A hub-motor wheel turns round this fixed axle. Positions are from the wheel's mid-plane, outboard positive. The inner leg fills -84 to -72, with a 14.3 mm hole that has flats 10.2 apart; an M14 x 1.5 nut outside it is drawn to 40 N m. The outer leg has a 13 mm blind bore from 49 to 57.5. Bearings of 15 mm bore sit at -36 to -25, clamped by a sleeve from the inner leg, and at 21 to 32, floating, with a 1.2 mm wave washer inboard of it. The stator, bore 20, fills -3 to 16 on a 6 mm key. A seal sleeve of 13 mm bore is bonded on from 32.5 to 49. The stator's 5.5 mm cable must leave inboard, and bearing, brake and leg slide on over it; it is then lifted into a 6 mm slot above the leg's hole, before washer and nut go on. Silicone seals it into the axle from -49 to -25, under the inner bearing and its seal. Bending reaches 37 N m at the inner bearing, and motor torque 12 N m. Wet floors; 800 a year.

The cable decides the shape. A channel 6 mm wide, cut down to 1 mm above the centre line, runs from beside the stator right out through the threaded end, so the parts that follow slide on over the lead. It weakens the 15 mm section at the inner bearing to a modulus of about 192 mm³, and 37 N m gives 193 MPa. The nut's pull of about 14 kN adds 100. In 42CrMo4 that is safe; mild steel, at 235 MPa, would yield.

The axle is turned from both ends. A 20 mm body carries the stator against a 24 mm collar, which also backs the wave washer. The bearing seats are ground to 14.98 mm, so the rings slide on. Flats 10 mm apart pass the motor's torque to the inner leg. The thread's relief lies inside that leg. Outboard a 12.94 mm pin takes the sleeve and plugs into the outer leg.

CAD program (build123d, mm):

```python
"""Axle. Stands still: flats in the inner leg take the motor's torque. The cable's channel runs out through the threaded end, so that bearing and sleeve slide on over the lead."""

import math
from build123d import *

PLAY = 0.06  # off the diameter of a spigot
LEAD_IN = 0.5
LEG_T = 12
LEG_IN = 49
CRANK = 23
FOOT_IN = -LEG_IN - CRANK  # the inner leg's faces at the axle
FOOT_OUT = FOOT_IN - LEG_T
WAY_W = 6
WHEEL_BEARING = (15, 35, 11)
BEARING_SLIP = 0.02
FLOAT = 0.5
AXLE_D = 15
AXLE_BODY = 20
AXLE_COLLAR = 24
AXLE_THREAD = 14
AXLE_FLATS = 10
AXLE_END, SOCKET_DEEP, AXLE_RELIEF, WAY_FLOOR, WAY_END = -116, 8, (11.6, 3), 1, -9
INNER_SEAT, OUTER_SEAT = -25, 21  # the bearings' inner faces
STATOR_HUB, KEY, KEY_AT = (-3, 16), (6, 14, 3.5), 6.5  # DIN 6885: wide, long, deep
STATOR_PLAY = 0.04
AXLE_PIN = 13
WAVE_T = 1.2
DOWN = (Align.CENTER, Align.CENTER, Align.MAX)


def broken(corners):
    """A profile of (radius, z) points; a third number chamfers that corner."""
    points = []
    for k, (r, z, *size) in enumerate(corners):
        if not size:
            points.append((r, z))
            continue
        before = corners[k - 1][:2] if k else None
        after = corners[k + 1][:2] if k + 1 < len(corners) else None
        for other in (before, after):
            length = math.dist(other, (r, z))
            points.append((r + (other[0] - r) * size[0] / length, z + (other[1] - z) * size[0] / length))
    return points


def closed(corners):
    """The same for a profile that runs all round."""
    return broken([corners[-1][:2], *corners, corners[0][:2]])[1:-1]


def section(corners):
    """Half the section of a round piece, to revolve about z."""
    with BuildSketch(Plane.XZ) as half:
        with BuildLine():
            Polyline(closed(corners), close=True)
        make_face()
    return half.sketch


def ring(bore, outside, z0, z1, edge=0):
    """The section of a plain ring or disc."""
    size = (edge,) if edge else ()
    inner = size if bore else ()
    return [(bore / 2, z0, *inner), (outside / 2, z0, *size), (outside / 2, z1, *size), (bore / 2, z1, *inner)]


AXLE_TIP, OUTER_BEARING_END, STATOR_SEAT = LEG_IN + SOCKET_DEEP, OUTER_SEAT + WHEEL_BEARING[2], (AXLE_BODY - STATOR_PLAY) / 2
SLIP_R = (AXLE_D - BEARING_SLIP) / 2
PIN_R = (AXLE_PIN - PLAY) / 2
FLATS_END, COLLAR_END, PIN_Z = FOOT_IN + FLOAT, OUTER_SEAT - WAVE_T, OUTER_BEARING_END + FLOAT
AXLE_SECTION = [
    (0, AXLE_END), (AXLE_THREAD / 2, AXLE_END, 1.2), (AXLE_THREAD / 2, FLATS_END), (SLIP_R, FLATS_END + LEAD_IN), (SLIP_R, INNER_SEAT), (STATOR_SEAT, INNER_SEAT, LEAD_IN),
    (STATOR_SEAT, STATOR_HUB[1]), (AXLE_COLLAR / 2, STATOR_HUB[1]), (AXLE_COLLAR / 2, COLLAR_END, 1.5), (SLIP_R, COLLAR_END), (SLIP_R, PIN_Z, 0.3), (PIN_R, PIN_Z),
    (PIN_R, AXLE_TIP, 0.8), (0, AXLE_TIP),
]
THREAD_END = FOOT_OUT + 2  # the relief lies inside the leg
ON_TOP = Plane((0, 0, 0), (0, 0, 1), (0, 1, 0))  # x along the axle

with BuildPart() as axle:
    revolve(section(AXLE_SECTION), Axis.Z)
    revolve(section(ring(AXLE_RELIEF[0], AXLE_BODY, THREAD_END, THREAD_END + AXLE_RELIEF[1])), Axis.Z, mode=Mode.SUBTRACT)
    with Locations(*((s * (AXLE_FLATS + AXLE_D) / 2, 0, FLATS_END) for s in (1, -1))):
        Box(AXLE_D, AXLE_BODY, FLATS_END - AXLE_END, align=DOWN, mode=Mode.SUBTRACT)
    with BuildSketch(ON_TOP.offset(WAY_FLOOR)):
        SlotCenterPoint(((AXLE_END + WAY_END) / 2, 0), (WAY_END, 0), WAY_W)
    extrude(amount=AXLE_BODY, mode=Mode.SUBTRACT)
    with BuildSketch(ON_TOP.offset(AXLE_BODY / 2 - KEY[2])):
        with Locations((KEY_AT, 0)):
            SlotOverall(KEY[1], KEY[0])
    extrude(amount=AXLE_BODY, mode=Mode.SUBTRACT)

result = axle.part
```
